- End of a drone's leg. It stands on the floor, and presses on objects when the four legs close.
- Datum: the inner bottom edge of the finished foot, on the floor; X outward, Z up.
- Leg: two 2 mm plates whose inner faces are 20 mm apart. They end 63 mm above the floor, and have 3.2 mm holes at (5, 67) and (19.5, 67).
- A rubber grip pad, 3 mm thick, 41 mm high and 20 mm wide, covers the lower inner face down to the floor. Its gripping face starts at the datum and leans inward by 2.3°.
- Loads: 22 N up in a landing, 11 N sideways, and 23 N outward at the toe if this leg alone meets an object.
- Low mass matters, since it swings with the leg.
- 40 a year.

A light, stiff end piece that fits between two plates suits a hollow print. I use PA12, printed lying on its flank, so the layers run up the foot and the grip load doesn't pull them apart.

The body is 20 mm wide and 76 mm high, with 1.2 mm walls. It tapers from 29.5 mm deep at the top to 11 mm behind the pad at the sole, as the bending does. At the top of the pad the 23 N toe load gives 23 × 41 / 508 = 1.9 MPa.

The inner face is stepped back by 3 mm over 41 mm, so the rubber sits flush and the step takes its upward push. The sole is thicker, 2.5 mm, because it lands.

Two 7 mm columns cross the hollow at the plates' holes. Each takes a thread-forming screw from either side, in 2.3 mm pilots 9 mm deep.

Two 5 mm holes in the sole let the loose powder out.

The model, in build123d:

```python
"""Foot. Its inner face is rebated for the grip pad.

The origin is the leg's hinge, midway between the plates; the datum on the floor lies at X 94.5, Z -227.
"""

from build123d import *

LARGE_PILOT = 2.3
LARGE_PILOT_L = 9
HINGE_Z = 227
LEG_GAP = 20  # between the two plates
FOOT_TOP = -151
FOOT_WIDE, FOOT_SOLE, FOOT_WALL = (91.5, 121), (94.5, 108.5), 1.2
FOOT_SCREWS = [(99.5, -160), (114, -160)]
GRIP_H = 41
GRIP_T = 3
SOLE_T, DRAIN_D, DRAIN_PITCH, FOOT_BOSS = 2.5, 5, 8, 7
UP, DOWN = (0, 0, 1), (0, 0, -1)


def outline(corners):
    """A face through corners (x, y) or (x, y, radius)."""
    face = Face(Wire.make_polygon([c[:2] for c in corners]))
    for x, y, r in (c for c in corners if len(c) == 3):
        face = face.fillet_2d(r, [face.vertices().sort_by_distance((x, y, 0))[0]])
    return face


def at(x, y, z, way=UP):
    """A place whose own z points the given way: a screw's head, a hole's mouth."""
    return Plane((x, y, z), z_dir=way).location


def both_faces(points):
    return [at(x, side * LEG_GAP / 2, z, (0, side, 0)) for x, z in points for side in (-1, 1)]


SOLE_Z, GRIP_TOP = -HINGE_Z, GRIP_H - HINGE_Z


def foot_edge(side, z, inset=0):
    """A point of the foot's inner face (side 0) or outer face (side 1)."""
    return FOOT_SOLE[side] + (z - SOLE_Z) * (FOOT_WIDE[side] - FOOT_SOLE[side]) / (FOOT_TOP - SOLE_Z) + (-inset if side else inset), z


low, step, high = SOLE_Z + SOLE_T, GRIP_TOP + FOOT_WALL, FOOT_TOP - FOOT_WALL
with BuildPart() as foot:
    with BuildSketch(Plane.XZ):
        add(outline([foot_edge(0, SOLE_Z, GRIP_T), (*foot_edge(1, SOLE_Z), 1.5), (*foot_edge(1, FOOT_TOP), 1), foot_edge(0, FOOT_TOP), foot_edge(0, GRIP_TOP), foot_edge(0, GRIP_TOP, GRIP_T)]))
    extrude(amount=LEG_GAP / 2, both=True)
    with BuildSketch(Plane.XZ):  # hollow, with a column for each pair of screws
        add(outline([foot_edge(0, low, GRIP_T + FOOT_WALL), foot_edge(1, low, FOOT_WALL), foot_edge(1, high, FOOT_WALL), foot_edge(0, high, FOOT_WALL),
                     foot_edge(0, step, FOOT_WALL), foot_edge(0, step, GRIP_T + FOOT_WALL)]))
        with Locations(*FOOT_SCREWS):
            Circle(FOOT_BOSS / 2, mode=Mode.SUBTRACT)
    extrude(amount=LEG_GAP / 2 - FOOT_WALL, both=True, mode=Mode.SUBTRACT)
    with Locations(*[at((sum(FOOT_SOLE) + GRIP_T) / 2, y, SOLE_Z, DOWN) for y in (-DRAIN_PITCH / 2, DRAIN_PITCH / 2)]):  # the powder runs out here
        Hole(DRAIN_D / 2, SOLE_T + 1)
    with Locations(*both_faces(FOOT_SCREWS)):
        Hole(LARGE_PILOT / 2, LARGE_PILOT_L)

result = foot.part
```
